An oven door of 10 kg hangs on two hinges 280 mm apart, with its weight 225 mm from their axis. It is a tray of 1.5 mm DC01 sheet, open at the back, and its hinge edge needs a stiffener that ties it to the door's top and bottom so that the door doesn't sag.

Measure inward from the outside of the hinge edge and forward from the door's back plane:

- Top and bottom of the tray are 421 mm apart inside.
- The hinge edge ends in a lip, 1.5 mm thick, which reaches 10 mm inward along the back plane. Its bend takes up the first 3 mm.
- Hinge screws end 5.5 mm inward, on a line 11 mm forward.
- The floating glass and its frame begin 31 mm inward.
- Air slots in top and bottom begin 34 mm inward and must stay open.

Nothing may stand out behind the back plane. The door is powder coated as a whole. 400 a year.

The door's weight turns on the hinges with 10 × 9.81 × 0.225 = 22 N m, and an open tray tends to go out of square under it. I close the back of the hinge edge with one upright strip, welded in before the door is coated. It is 1.5 mm DC01 like the door, so it welds and coats in the same way. It is laser cut, with two folds.

The strip is 24 mm wide and 421 mm long, to fit between top and bottom. It lies against the inside of the lip, from 3 to 27 mm inward. That clears the lip's bend, overlaps the lip by 7 mm for welding, and leaves 4 mm to the glass's frame. The stiff edge at the back thus grows from 10 to 27 mm wide.

At each end a flange of 20 mm turns forward and lies flat on the door's top or bottom, where it is welded. Both flanges stop 7 mm short of the air slots. The strip itself passes behind the hinge screws.

The part in OpenSCAD (millimetres):

```openscad
// Door stile. Ties the hinge edge to the door's top and bottom, against sag.
// The origin is the middle of the strip's rear face, 15 inward from the outside of the hinge edge
// and 1.5 forward of the door's back plane; x points to the hinge edge, y up and z forward.

$fn = 96;

SHEET = 1.5;
DOOR_H = 424;
STILE_W = 24;
STILE_LIP = 20;

length = STILE_W;
width = DOOR_H - 2 * SHEET;

function arc(centre, r, from, to, steps = $fn / 4) =
    [for (i = [0 : steps])
        let (a = from + (to - from) * i / steps)
        centre + r * [cos(a), sin(a)]];

// The section of a sheet with a square bend, its outer faces on x = 0 and y = 0.
module folded(high, t) {
    r = t;
    centre = [-(r + t), r + t];
    polygon(concat(
        [[-3 * t, 0]],
        arc(centre, r + t, -90, 0),
        [[0, high], [-t, high]],
        arc(centre, r, 0, -90),
        [[-3 * t, t]]
    ));
}

// A flange folded up along the y axis, its outer face on x = 0.
module flange(span, high, t) {
    rotate([90, 0, 0])
        linear_extrude(height = span, center = true)
            folded(high, t);
}

module sheet() {
    y1 = width / 2 - 2 * SHEET;
    translate([-length / 2, -y1, 0])
        cube([length, 2 * y1, SHEET]);
    for (a = [90, 270])
        rotate([0, 0, a])
            translate([width / 2, 0, 0])
                flange(length, STILE_LIP, SHEET);
}

sheet();
```
